Long grass winds into the open back of a mower's wheel and round its hub. A guard is wanted that turns with the wheel and closes that space.

- It mounts on three plastic bosses on an 88 mm circle, evenly spaced, cored for 3.9 mm screws. Their faces lie in one plane.
- The wheel's inside is 229 mm across at that plane.
- A fixed ring, 44 mm outside, stands round the axle and ends 0.5 mm short of the bosses' plane, on the guard's side. The guard must not touch it.
- Speed 34 rpm. Load: grass and small stones.
- Wet, with fertiliser and mud.
- 4,500 a year.

Nothing here needs depth, so a flat disc does it. It is 224 mm across, which leaves about 2.6 mm to the wheel's inside. The middle hole is 48, 2 mm clear of the fixed ring all round: enough for the wheel's play and too narrow for a tuft. The three screw holes are 4.5.

I cut it by laser from 0.6 mm DC01 and paint it. Sheet this thin takes almost no room beside the ring and adds under 0.2 kg. Its weak side is the edge, which reaches 68 mm beyond the screws without support. A stone may dent it there, and that needs a test. A bent disc comes off with three screws and can be flattened or replaced.

The model, in FreeCAD:

```python
"""Wheel cover. Disc behind the spokes that keeps grass out."""

import math
import FreeCAD as App
import Part
from FreeCAD import Vector

COVER_T = 0.6
COVER_R = 112
COVER_SCREW_R = 44


def ring_of(count, circle, start=0):
    """Spots evenly spaced on a pitch circle."""
    return [(circle / 2 * math.cos(a), circle / 2 * math.sin(a)) for a in (math.radians(start + 360 * k / count) for k in range(count))]


cover = Part.makeCylinder(COVER_R, COVER_T)
cover = cover.cut(Part.makeCylinder(48 / 2, COVER_T))
for x, y in ring_of(3, 2 * COVER_SCREW_R):
    cover = cover.cut(Part.makeCylinder(4.5 / 2, COVER_T, Vector(x, y, 0)))

result = cover
Part.show(result)
```
